- Last pinion of a servo's gear train: it drives the output gear and is turned by a wheel fixed on its upper end.
- Datum: lower end face, on the axis.
- Output gear: module 0.4, 36 teeth, shift -0.45, 20 degrees, 9.0 mm away, face z 0.2 to 4.3. Ratio 4 : 1.
- Wheel: bore 3.50 H7, 2.3 wide, underside at z 4.8.
- Turns on a fixed, hardened 1.47 pin, greased, at up to 400 rpm.
- Room along the pin: 7.3 between fixed faces.
- At stall it passes 0.23 N·m, with 124 N on the teeth.
- 20,000 a year.

A ratio of 4 : 1 against 36 teeth means 9 teeth, with a pin through the middle. A shift of +0.45 raises the root to 2.96 mm, which leaves 0.73 mm of wall round the 1.5 mm bore; unshifted teeth would leave 0.55. The tips are cut back to 4.68 mm, so that their lands stay wide enough to harden.

With 124 N on so few teeth the surface must be hard and the core tough: 16MnCr5, case hardened. The teeth are hobbed from end to end, which needs no run-out groove. The upper 2.3 mm is then ground down through them to 3.53 mm, and the wheel is pressed on the stumps, 0.03 mm tight, against the shoulder that the full teeth leave.

The bore is drilled before hardening and plug-gauged after it, to 0.035 mm over size at most. The length of 7.1 mm leaves 0.2 mm of float.

The model, in FreeCAD:

```python
"""Third pinion."""

import math
import FreeCAD as App
import Part
from FreeCAD import Vector

MESH_3, MESH_4 = (0.3, 10, 34, 0.4, 0.03), (0.4, 9, 36, 0.45, 0.04)
PRESSURE_ANGLE, PINION_BACKLASH, PINION_ADDENDUM, TOOTH_BREAK = 20, 0.01, 0.9, 0.1  # the pinions' tips are cut back to a land that bears hardening
THIRD_WHEEL_WIDTH = 2.3
OUTPUT_WIDTH = 4.1
OUTPUT_Z, WHEEL_GAP = 15.0, 0.5
THIRD_WHEEL_Z = OUTPUT_Z + OUTPUT_WIDTH + WHEEL_GAP
THIRD_BORE = 3.5
PRESS = 0.03
PINION_OVERHANG = 0.2
PIN_BORE = 1.5
ABOVE = Vector(0, 0, 1)
THIRD = (MESH_3, MESH_4, THIRD_WHEEL_Z, THIRD_WHEEL_WIDTH, THIRD_BORE, OUTPUT_Z - PINION_OVERHANG)


def pinion_of(mesh):
    return mesh[0], mesh[1], mesh[3], PINION_BACKLASH, PINION_ADDENDUM


def tip_d(form):
    module, count, shift, _, addendum = form
    return module * (count + 2 * addendum + 2 * shift)


def polar(radius, angle):
    return Vector(radius * math.cos(angle), radius * math.sin(angle), 0)


def teeth(module, count, shift, backlash, addendum):
    """Involute teeth, one on +x. The tips stand a little proud: the turned blank gives their diameter."""
    pressure = math.radians(PRESSURE_ANGLE)
    pitch_r = module * count / 2
    base_r, root_r, tip_r = pitch_r * math.cos(pressure), pitch_r + module * (shift - 1.25), pitch_r + module * (shift + addendum + 0.05)
    thick = module * (math.pi / 2 + 2 * shift * math.tan(pressure)) - backlash

    def half(radius):
        roll = math.acos(min(base_r / radius, 1))
        return thick / (2 * pitch_r) + math.tan(pressure) - pressure - math.tan(roll) + roll

    start_r, step = max(base_r, root_r), 2 * math.pi / count
    radii = [start_r + (tip_r - start_r) * k / 4 for k in range(5)]
    sides = []
    for side in (-1, 1):
        flank = Part.BSplineCurve()
        flank.interpolate([polar(r, side * half(r)) for r in radii])
        edges = [flank.toShape()]
        if start_r > root_r:
            edges.append(Part.LineSegment(polar(root_r, side * half(start_r)), polar(start_r, side * half(start_r))).toShape())
        sides.append(edges)
    land = Part.LineSegment(polar(tip_r, -half(tip_r)), polar(tip_r, half(tip_r))).toShape()
    root = Part.Arc(polar(root_r, half(start_r)), polar(root_r, step / 2), polar(root_r, step - half(start_r))).toShape()
    tooth = sides[0][::-1] + [land] + sides[1] + [root]
    return Part.Face(Part.Wire([edge.rotated(Vector(0, 0, 0), ABOVE, 360 * k / count) for k in range(count) for edge in tooth]))


def section(points):
    """A half section to revolve about z, from (radius, z) corners."""
    # on the -x side, where the seam falls in a tooth gap
    corners = [Vector(-r, 0, z) for r, z in points]
    return Part.Face(Part.makePolygon(corners + corners[:1]))


def toothed(blank, form):
    """A turned blank with teeth from end to end."""
    turned = section(blank).revolve(Vector(0, 0, 0), ABOVE, 360)
    return turned.common(teeth(*form).extrude(ABOVE * max(z for _, z in blank)))


gear = THIRD

_, mesh, wheel_z, width, bore, foot = gear
tip, seat, hole, shoulder, edge = tip_d(pinion_of(mesh)) / 2, (bore + PRESS) / 2, PIN_BORE / 2, wheel_z - foot, TOOTH_BREAK
top = shoulder + width

result = toothed([(hole, edge), (hole + edge, 0), (tip - edge, 0), (tip, edge), (tip, shoulder), (seat, shoulder), (seat, top - edge), (seat - edge, top), (hole, top)],
                 pinion_of(mesh))
Part.show(result)
```
